A dock for a mopping robot has a lift-out water tank. Design the well that it drops into. Datum: middle of the dock's front edge on the floor; y back, z up, mm.
- Tank body: x 31 to 184, y 25 to 255, corners R19 at z 342.6, tapering 0.55 degrees down to z 168.
- Its two spouts, at (107.5, 88) and (107.5, 228), are up to 14.8 mm across, end at z 156 and carry O-rings 16 mm outside at z 160. Each must seal and lead to a hose below, 5 mm outside and held by a spring clip.
- The tank's weight hangs on the dock's shell, whose underside is at z 335; the shell is fixed to the well at x 26.5 and 188.5, y 60 and 220.
- Four posts carry the well: (45, 40), (170, 40), (45, 190), (170, 243), tops at z 162. They are up to 7.8 mm across in their top 10 mm and take 2.9 mm screws.
- Magnet floats are read through the left wall at y 70, z 192 and y 190, z 287.
- Leaks must reach a hose near (62, 234), never the electronics below.
- 60,000 a year.

The well has to catch leaks, so I want one piece without seams: a deep ABS tub, injection moulded and parted at its top flange. The 3 mm walls follow the tank's 0.55 degree taper, which leaves about 1 mm all round and serves as the mould's draft. Plastic also lets the floats' magnets act on switches outside.

Each spout enters a socket of about 15.2 mm at the ring, so the 16 mm O-ring is squeezed 0.4 mm a side. A 20 degree cone above guides it in.

The screws to the posts would be four leak paths in the floor. I put them on chimneys whose tops stand 10 mm above it, so water leaves by the drain first. The heads still clear the tank's bottom. The floor is level, so a film of water stays behind.

Nipples for the three hoses are moulded on underneath, 4.4 mm at the tip and 4.7 mm at the root. They are smooth, so each hose needs its clip. Bosses under the flange take the shell's screws.

CAD program (FreeCAD, mm):

```python
"""Tank well."""

from math import radians, tan

import FreeCAD as App
import Part
from FreeCAD import Vector

SHELL_TOP = 338
SHELL_WALL = 3
CEILING_Z = SHELL_TOP - SHELL_WALL
TANK_BAY = (30, 185, 24, 256)
TANK_BAY_Z = 152
TANK_Z = 168
TANK_PORTS = [(107.5, 88), (107.5, 228)]
WELL_DRAIN = (62, 234)
INNER_WALL = 3  # the well's walls and floor
PILOT = 2.3
CLEAR = 3.3
TANK_BAY_POSTS, TANK_POST_TOP = [(45, 40), (170, 40), (45, 190), (170, 243)], TANK_BAY_Z + 10
TANK_BAY_SCREWS = [(x, y) for x in (TANK_BAY[0] - 3.5, TANK_BAY[1] + 3.5) for y in (60, 220)]


def rect(x0, x1, y0, y1, r, grow, z):
    """A wire at z round a rectangle with corners of radius r, all grown by grow."""
    centres = [(x1 - r, y0 + r, 270), (x1 - r, y1 - r, 0), (x0 + r, y1 - r, 90), (x0 + r, y0 + r, 180)]
    arcs = [Part.makeCircle(r + grow, Vector(x, y, z), Vector(0, 0, 1), a, a + 90) for x, y, a in centres]
    edges = []
    for arc, following in zip(arcs, arcs[1:] + arcs[:1]):
        edges += [arc, Part.makeLine(arc.Vertexes[-1].Point, following.Vertexes[0].Point)]
    return Part.Wire(edges)


def pad(bay, r, grow, z0, z1, draft=1.0):
    """The grown bay at z0, extruded to z1 and narrowing by draft on the way."""
    base = rect(*bay, r, grow, z0)
    if not draft:
        return Part.Face(base).extrude(Vector(0, 0, z1 - z0))
    inset = abs(z1 - z0) * tan(radians(draft))
    return Part.makeLoft([base, rect(*bay, r, grow - inset, z1)], True, True)


def peg(d, z0, z1, x=0, y=0, draft=0):
    """A round of diameter d at z0 that runs to z1, narrowing by draft."""
    base, way, high = Vector(x, y, z0), Vector(0, 0, 1 if z1 > z0 else -1), abs(z1 - z0)
    if draft:
        return Part.makeCone(d / 2, d / 2 - high * tan(radians(draft)), high, base, way)
    return Part.makeCylinder(d / 2, high, base, way)


def holes(d, places, z0, z1, draft=0):
    return [peg(d, z0, z1, x, y, draft) for x, y in places]


def posts(places, top, root, d):
    return holes(d, places, top, root, -0.6)


def pilots(places, top, d=PILOT, depth=9.5):
    """Pilot holes in posts."""
    return holes(d + 0.1, places, top + 1, top - depth, 0.52)


top, mouth = CEILING_Z, TANK_Z - 0.6

well = pad(TANK_BAY, 20, INNER_WALL, top, TANK_BAY_Z, 0.55)
well = well.multiFuse([pad(TANK_BAY, 20, 7, top, top - 2.2, 0)] + posts(TANK_BAY_SCREWS, top - 11, top - 1, 6.2)).removeSplitter()
well = well.cut(pad(TANK_BAY, 20, 0, top, TANK_BAY_Z + INNER_WALL, 0.55))

# The screws sit on chimneys, so what leaks leaves by the drain. The O-rings' sockets have a lead-in of 20 degrees.
well = well.multiFuse(
    holes(21.6, TANK_PORTS, TANK_BAY_Z + 1, mouth, 1)
    + holes(4.4, TANK_PORTS + [WELL_DRAIN], TANK_BAY_Z - 8, TANK_BAY_Z, -1)
    + holes(13.4, TANK_BAY_POSTS, TANK_BAY_Z + 1, TANK_POST_TOP + INNER_WALL, 1)
).removeSplitter()
well = well.cut(
    holes(15, TANK_PORTS, TANK_BAY_Z + INNER_WALL, TANK_Z, -1)
    + holes(18.6, TANK_PORTS, mouth, mouth - 6, 20)
    + holes(2.6, TANK_PORTS + [WELL_DRAIN], TANK_BAY_Z - 8, TANK_BAY_Z + INNER_WALL, -0.55)
    + holes(8.6, TANK_BAY_POSTS, TANK_BAY_Z, TANK_POST_TOP, 1)
    + holes(CLEAR, TANK_BAY_POSTS, TANK_POST_TOP, TANK_POST_TOP + INNER_WALL)
    + pilots(TANK_BAY_SCREWS, top)
)

result = well.removeSplitter()
Part.show(result)
```
